Design the end frame of a cabinet transformer. One clamps each core face: 6,000 a year.

Measure up from the cabinet plate, sideways from the centre line and outward from the core face.

- Core: 168 wide, from 2 to 152 up. Four M6 bolts at ±70, 16 and 138 up. Their 7.6 mm sleeves enter the frame by 1.5.
- Coil and end boards project through the frame: 111.4 wide, 93.4 high, centred 77 up.
- M8 plate screws: ±57, 14 to 24 out.
- Terminal block: seated 156 up, M4 screws at ±44.5, 8.5 out. A longer block or an M4 earth screw uses ±72.
- Earth strap, 9 × 1: emerges under the core at the centre, rises to the frame's M4 stud, 15 up.

On an upright plate, 155 N at 80 mm over rows 120 apart pulls 103 N on one frame. Dry air, 40 °C. Room: 200 wide, 50 out.

One piece has to clamp the core, stand on the plate and carry the terminals. I blank it from 2 mm DC01 steel, bend it and zinc plate it.

The foot reaches 30 mm out. Its 10 mm slots are open, so the M8 screws can sit anywhere from 14 to 24 mm out. At 24 mm the lever to the web is 22 mm. If 40 mm of foot works beside each of two screws, the stress is 103 × 22 / (80 × 2² / 6) = 42 MPa, against at least 140 MPa yield. A middle slot runs on through the bend to let the earth strap out.

The 120 × 104 opening clears the coil's boards by at least 4 mm. Bolt holes are 8 mm, to take the sleeves. Side lips stiffen the web and stand 3 mm off the core.

Collars drawn 1.2 mm down give an M4 screw 3.2 / 0.7 = 4.6 turns of thread; plain sheet gives under three.

The model, in FreeCAD:

```python
"""Frame. The web bears on the core at x = 0; foot and top flange point to -x, the side lips to +x."""

import FreeCAD as App
import Part
from FreeCAD import Vector

CORE_W = 168
CORE_H = 150
LEG = CORE_W / 6
BOLT_Y, BOLT_RISE = (CORE_W - LEG) / 2, (CORE_H - LEG) / 2
BOLT_HOLE = 8  # takes the sleeve
FRAME_T, BEND_R, FRAME_H = 2, 1, 156
CORE_Z = FRAME_T + CORE_H / 2
FOOT, FOOT_R = 30, 3
SLOT_W, SLOT_PITCH, SLOT_X = 10, 57, 14  # open slots for M8 screws in the cabinet's plate
SHELF, SHELF_R = 14, 5
SIDE_Y, SIDE_LIP, SIDE_H, SIDE_R, RELIEF_R = 89, 7, 140, 2, 1
OPENING_W, OPENING_H, OPENING_R = 120, 104, 3
TAP_X = 8.5
FIX_Y, SPARE_Y = 44.5, 72  # M4 holes in the top flange: the inner pair for the block, the outer pair for a longer block or the earth screw
TAP_Y = (-SPARE_Y, -FIX_Y, FIX_Y, SPARE_Y)
TAP_COLLAR_H = 1.2  # drawn down under each of these holes, for 4.5 turns of thread
STUD_Z = 15
PASSAGE_H = 6
PASSAGE_R = 1
M4 = 4


def fillet(shape, radius, x, y):
    """Round the edges whose centres lie at x and at y to either side."""
    edges = [e for e in shape.Edges
             if abs(e.CenterOfMass.x - x) < 1e-3 and abs(abs(e.CenterOfMass.y) - y) < 1e-3]
    return shape.makeFillet(radius, edges)


def prism(points, direction):
    return Part.Face(Part.makePolygon(points + points[:1])).extrude(direction)


channel = prism([Vector(x, -CORE_W / 2, z) for x, z in (
    (-FOOT, 0), (0, 0), (0, FRAME_H), (-SHELF, FRAME_H), (-SHELF, FRAME_H - FRAME_T),
    (-FRAME_T, FRAME_H - FRAME_T), (-FRAME_T, FRAME_T), (-FOOT, FRAME_T))], Vector(0, CORE_W, 0))
channel = fillet(channel, BEND_R, -FRAME_T, 0)
channel = fillet(channel, BEND_R + FRAME_T, 0, 0)
channel = fillet(channel, FOOT_R, -FOOT, CORE_W / 2)
channel = fillet(channel, SHELF_R, -SHELF, CORE_W / 2)

inner_y = SIDE_Y - FRAME_T
sides = prism([Vector(x, y, CORE_Z - SIDE_H / 2) for x, y in (
    (-FRAME_T, -SIDE_Y), (SIDE_LIP, -SIDE_Y), (SIDE_LIP, -inner_y), (0, -inner_y),
    (0, inner_y), (SIDE_LIP, inner_y), (SIDE_LIP, SIDE_Y), (-FRAME_T, SIDE_Y))], Vector(0, 0, SIDE_H))
sides = fillet(sides, BEND_R + FRAME_T, -FRAME_T, SIDE_Y)
sides = fillet(sides, BEND_R, 0, inner_y)
sides = fillet(sides, SIDE_R, SIDE_LIP, SIDE_Y - FRAME_T / 2)

part = channel.fuse(sides).removeSplitter()
part = fillet(part, RELIEF_R, -FRAME_T / 2, CORE_W / 2)

opening = Part.makeBox(FRAME_T, OPENING_W, OPENING_H,
                       Vector(-FRAME_T, -OPENING_W / 2, CORE_Z - OPENING_H / 2))
part = part.cut(fillet(opening, OPENING_R, -FRAME_T / 2, OPENING_W / 2))
for y in (-BOLT_Y, BOLT_Y):
    for z in (CORE_Z - BOLT_RISE, CORE_Z + BOLT_RISE):
        part = part.cut(Part.makeCylinder(BOLT_HOLE / 2, FRAME_T, Vector(-FRAME_T, y, z), Vector(1, 0, 0)))

slot_end = Part.Arc(Vector(-SLOT_X, -SLOT_W / 2, 0), Vector(-SLOT_X + SLOT_W / 2, 0, 0),
                    Vector(-SLOT_X, SLOT_W / 2, 0)).toShape()
slot_sides = Part.makePolygon([Vector(-SLOT_X, SLOT_W / 2, 0), Vector(-FOOT, SLOT_W / 2, 0),
                               Vector(-FOOT, -SLOT_W / 2, 0), Vector(-SLOT_X, -SLOT_W / 2, 0)])
slot = Part.Face(Part.Wire([slot_end] + slot_sides.Edges)).extrude(Vector(0, 0, FRAME_T))
for y in (-SLOT_PITCH, 0, SLOT_PITCH):
    part = part.cut(slot.translated(Vector(0, y, 0)))

tap_h = FRAME_T + TAP_COLLAR_H
for y in TAP_Y:
    base = Vector(-TAP_X, y, FRAME_H - tap_h)
    part = part.fuse(Part.makeCylinder((M4 + FRAME_T) / 2, tap_h, base)).removeSplitter()
    part = part.cut(Part.makeCylinder(M4 / 2, tap_h, base))

# The middle slot runs on through the bend, to pass the earth strap
passage = Part.makeBox(FOOT, SLOT_W, 2 * PASSAGE_H, Vector(-FOOT, -SLOT_W / 2, -PASSAGE_H))
part = part.cut(fillet(passage, PASSAGE_R, -FOOT / 2, SLOT_W / 2))
part = part.cut(Part.makeCylinder(M4 / 2, FRAME_T, Vector(-FRAME_T, 0, STUD_Z), Vector(1, 0, 0)))

result = part.removeSplitter()
Part.show(result)
```
